The head of a guide robot is turned by a small gearmotor, and this is the gear on the motor's shaft. It drives an acetal gear of module 1.5 with 51 teeth, 20° pressure angle, at a centre distance of 51.1 mm. The head must turn at a third of the shaft's speed.

Heights count from the mounting plate's top. The large gear spans 7 to 15 mm. The shaft is 6 mm thick, has a flat 2.5 mm from its axis, and ends at 15 mm. Four screw heads, 5.7 mm across and 1.7 mm high, surround it at radius 11.

The motor's peak is 0.8 N m, in both directions. It runs indoors among covers, at up to 45 rpm, and should be removable. Yearly need: 1,000.

A third of the speed asks for 51 / 3 = 17 teeth, which at 20° still come out without harmful undercut. Brass suits the job: it cuts freely and runs well against acetal. The blank is turned from bar and the teeth are hobbed.

The teeth are 9 mm wide and span 6.5 to 15.5 mm, so they cover the large gear by 0.5 mm at each side. At the peak they carry 0.8 / 0.01275 = 63 N. Over the shared 8 mm that is 63 / (8 × 1.5 × 0.30) = 17.5 MPa.

An M3 set screw on the shaft's flat lets the gear come off again. It sits in a hub below the teeth, 6 mm long, which ends 0.5 mm above the plate. At 14 mm across, the hub passes the screw heads with about 1 mm and gives the thread 4 mm of wall.

The part in CadQuery (millimetres):

```python
"""Pan pinion. z = 0 is the lower face of the teeth, 6.5 mm above the mounting plate's top; the hub points down."""

from math import acos, cos, pi, radians, sin, tan
import cadquery as cq

PAN_MODULE = 1.5
PAN_PINION_TEETH = 17
PAN_GEAR_T = 8
BACKLASH = 0.07


def teeth(module, count):
    """An involute gear's outline, 20 degrees, with a tooth on +x."""
    pitch_r = module * count / 2
    pressure = radians(20)
    base_r, root_r, tip_r = pitch_r * cos(pressure), pitch_r - 1.25 * module, pitch_r + module
    radii = [base_r + (tip_r - base_r) * (k / 4) ** 1.5 for k in range(5)]
    rolls = [acos(min(base_r / r, 1)) for r in radii]
    halves = [pi / 2 / count - BACKLASH / 2 / pitch_r + tan(pressure) - pressure - tan(a) + a for a in rolls]
    step = 2 * pi / count

    def spot(r, a):
        return (r * cos(a), r * sin(a))

    outline = cq.Workplane("XY").moveTo(*spot(root_r, -halves[0]))
    for a in (k * step for k in range(count)):
        rising = [spot(r, a - half) for r, half in zip(radii, halves)]
        falling = [spot(r, a + half) for r, half in zip(radii, halves)][::-1]
        outline = (
            outline.lineTo(*rising[0])
            .spline(rising[1:], includeCurrent=True)
            .threePointArc(spot(tip_r, a), falling[0])
            .spline(falling[1:], includeCurrent=True)
            .lineTo(*spot(root_r, a + halves[0]))
            .threePointArc(spot(root_r, a + step / 2), spot(root_r, a + step - halves[0]))
        )
    return outline.close()


PAN_PINION = (PAN_MODULE, PAN_PINION_TEETH, PAN_GEAR_T + 1, 6, 14, 6)


def hub_gear(module, count, width, bore, hub_d, hub_l):
    hub = cq.Workplane("XY").circle(hub_d / 2).extrude(-hub_l)
    cross_hole = cq.Workplane("YZ", origin=(0, 0, -hub_l / 2)).circle(3 / 2).extrude(hub_d)
    return (
        teeth(module, count)
        .extrude(width)
        .union(hub)
        .faces(">Z")
        .workplane()
        .hole(bore)
        .cut(cross_hole)
    )


result = hub_gear(*PAN_PINION)
```
